A rotating rectifier diode needs a foot that holds it on a generator's wheel, passes 314 A rms and leads 260 W from its silicon into a live heat sink; 20,000 are needed a year. Measured up from the sink's face, a steel ring of 28 mm bore stands at 12.5 mm and reaches 19 mm, a tube of 28.5 mm bore begins at 14.5 mm, a loose sleeve of 26.3 mm bore rests at 17.5 mm and a 23 mm silver foil lies at 19.5 mm, while below there is an M20 x 2.5 hole tapped 30 mm deep and the fitter's spanner is 41 mm. The foil presses down with up to 7.7 kN, the ring pulls up with up to 7.4 kN, and the wheel pulls the diode off its sink with 10.5 kN against a tightening torque of 60 N m, at -40 to 125 °C.

Heat and current want copper, but 60 N m can put 20 kN in the stud, which is 90 MPa in a 16.8 mm neck. Annealed copper would yield, so I use age-hardened CuCr1Zr. Cold forming from a slug saves the chips that hexagon bar would lose round the stud; turning then finishes the fits and the thread.

The stud is 25 mm long, short of the hole's bottom. Its neck, 6.5 mm long, gives the thread a run-out, and a 0.6 mm radius eases the corner at the seat. The hexagon is 41 mm across flats and 12.5 mm thick, with its corners chamfered down to 40.6 mm faces.

A 27.8 mm boss centres the ring and leaves 0.1 mm all round for silver braze. On it a 23 mm pedestal rises to 19.5 mm. That is 0.5 mm above the ring, so the contact face can be lapped on a flat plate after brazing.

The model, in FreeCAD:

```python
"""Base."""

from math import cos, radians, sin, tan

import FreeCAD as App
import Part
from FreeCAD import Vector

BRAZE = 0.1  # across, for the filler in round joints
STUD_D = 20
STUD_L = 25
STUD_CHAMFER = 2
NECK_D, NECK_L, NECK_R = 16.8, 6.5, 0.6  # the thread's run-out
HEX_AF, HEX_T = 41, 12.5  # ISO 272, for a 41 mm spanner
FACE_D, SEAT_CHAMFER, TOP_CHAMFER = 40.6, 15, 30  # both faces of the hexagon; degrees at its corners
BOSS_H, PEDESTAL_D, PEDESTAL_H, EDGE = 5, 23, 2, 0.3  # the boss centres the weld ring
RING_BORE = 28
HEX_CORNER = HEX_AF / 2 / cos(radians(30))
BOSS_D = RING_BORE - 2 * BRAZE  # at brazing heat the copper takes up half of the gap

corner, flank = HEX_CORNER + 1, (STUD_D - NECK_D) / 2
low, high = ((corner - FACE_D / 2) * tan(radians(a)) for a in (SEAT_CHAMFER, TOP_CHAMFER))
boss_top = HEX_T + BOSS_H
top = boss_top + PEDESTAL_H

# half section, from the seat round to the neck
outline = Part.makePolygon([Vector(x, 0, z) for x, z in (
    (NECK_D / 2 + NECK_R, 0),
    # chamfered corners
    (FACE_D / 2, 0), (corner, low), (corner, HEX_T - high), (FACE_D / 2, HEX_T),
    # boss and pedestal
    (BOSS_D / 2, HEX_T), (BOSS_D / 2, boss_top - EDGE), (BOSS_D / 2 - EDGE, boss_top),
    (PEDESTAL_D / 2, boss_top), (PEDESTAL_D / 2, top - EDGE), (PEDESTAL_D / 2 - EDGE, top), (0, top),
    # stud and neck
    (0, -STUD_L), (STUD_D / 2 - STUD_CHAMFER, -STUD_L), (STUD_D / 2, STUD_CHAMFER - STUD_L),
    (STUD_D / 2, -NECK_L - flank), (NECK_D / 2, -NECK_L), (NECK_D / 2, -NECK_R),
)])
neck_fillet = Part.Arc(
    Vector(NECK_D / 2, 0, -NECK_R),
    Vector(NECK_D / 2 + NECK_R * (1 - cos(radians(45))), 0, -NECK_R * (1 - sin(radians(45)))),
    Vector(NECK_D / 2 + NECK_R, 0, 0),
).toShape()
profile = Part.Face(Part.Wire(outline.Edges + [neck_fillet]))
turned = profile.revolve(Vector(0, 0, 0), Vector(0, 0, 1), 360)

# hexagon over the full length; only the flange reaches its flats
hexagon = Part.makePolygon([
    Vector(HEX_CORNER * cos(radians(a)), HEX_CORNER * sin(radians(a)), -STUD_L)
    for a in range(0, 361, 60)
])
prism = Part.Face(hexagon).extrude(Vector(0, 0, STUD_L + top))

result = turned.common(prism)
Part.show(result)
```
